- Holds the two bearings and the seal of a bevel pinion in an axle gearbox.
- All distances run along the pinion from the axle's axis.
- Gearbox: bore 36 up to 38, then a recess 42 across up to the face at 41. A 4 mm steel plate with a 36.3 hole is screwed against that face.
- Bearings 15 × 28 × 7 at 36 to 43 and 50.9 to 57.9. Inner rings are pressed on the shank; outer rings must slide in. The first bearing is on the shank before this piece goes over it.
- Seal 21 × 28 × 4 at 59 to 63, pressed in. It runs on the drive cup, 21 across, which sits on the shank's end from 58 on.
- Tooth force: up to 2.0 kN across the pinion, at 29.5.
- Oil and grease inside, road splash outside. 400 a year.

A sleeve with a flange does this, and 6061-T6 is strong enough. The tooth force hangs 10 mm before the first bearing and the bearings stand 14.9 mm apart, so the first one carries 2.0 × (1 + 10 / 14.9) = 3.3 kN. On a seat 28 × 7 mm that is 17 MPa.

I turn it from bar and anodise it, with both seats and the register finish-turned. The flange, 41.96 mm across and 3.05 mm thick, centres it in the recess, and the steel plate clamps it there, so it needs no screws. The recess is 3 mm deep: on a flange of just 3 mm the plate has no nip, and the tooth force can rock it. I hold the flange's thickness to ±0.02 mm, coat included, and ask the gearbox's designer to hold the recess's depth to ±0.02 mm too; the flange then stands 0.01 to 0.09 mm proud. Metal on metal doesn't keep oil in and splash out, so a thin bead of oil-resistant silicone sealant goes on the recess's shoulder at assembly, and the plate is screwed on before it sets. The nose in the gearbox bore is 35.9 mm and runs free, as two registers would fight.

Both seats are 28.01 mm, so outer rings slide. A rib bored to 25 mm stands between them and gives each ring a shoulder. The outer seat runs on to the end at 63.5 mm and takes the seal in the same bore. Chamfers lead the rings and seal in.

The model, in FreeCAD:

```python
"""Pinion cartridge."""

import FreeCAD as App
import Part
from FreeCAD import Vector

PLAY = 0.1                                       # gap between the second bearing and the drive cup
LEAD = 0.5                                       # lead-in chamfer
H7 = 0.01
TOWER_IN = 41
FLANGE_NIP = 0.05                                # the flange stands proud of its recess, so that the steel plate clamps it
PINION_BEARING, PINION_SEAT, CARTRIDGE_D, CARTRIDGE_FLANGE = (15, 28, 7), 36, 36, (42, 3)    # 6902
PINION_CUP_Y, CARTRIDGE_END = 58, 63.5           # the pinion's shank runs through both bearings to its cup
PINION_BEARING_Y = (PINION_SEAT, PINION_CUP_Y - PLAY - PINION_BEARING[2])


def step(d, low, high, start=0, end=0):
    """A diameter from `low` to `high`, with a chamfer at either end (negative in a bore)."""
    r = d / 2
    return [*([(r - start, low), (r, low + abs(start))] if start else [(r, low)]), *([(r, high - abs(end)), (r - end, high)] if end else [(r, high)])]


def turned(outside, bore):
    corners = outside + bore[::-1]
    points = [Vector(r, 0, z) for r, z in corners]
    face = Part.Face(Part.makePolygon(points + points[:1]))
    return face.revolve(Vector(0, 0, 0), Vector(0, 0, 1), 360)


CARTRIDGE_STEP = TOWER_IN - CARTRIDGE_FLANGE[1]
CARTRIDGE = step(CARTRIDGE_D - 0.1, PINION_SEAT, CARTRIDGE_STEP, start=LEAD) + step(CARTRIDGE_FLANGE[0] - 0.04, CARTRIDGE_STEP, TOWER_IN + FLANGE_NIP, start=0.3) + step(CARTRIDGE_D, TOWER_IN + FLANGE_NIP, CARTRIDGE_END, end=1)
CARTRIDGE_SEAT = PINION_BEARING[1] + H7
CARTRIDGE_RIB = (PINION_SEAT + PINION_BEARING[2], PINION_BEARING_Y[1])
CARTRIDGE_BORE = step(CARTRIDGE_SEAT, PINION_SEAT, CARTRIDGE_RIB[0], start=-LEAD) + step(25, *CARTRIDGE_RIB) + step(CARTRIDGE_SEAT, CARTRIDGE_RIB[1], CARTRIDGE_END, end=-LEAD)

cartridge = turned(CARTRIDGE, CARTRIDGE_BORE)

result = cartridge
Part.show(result)
```
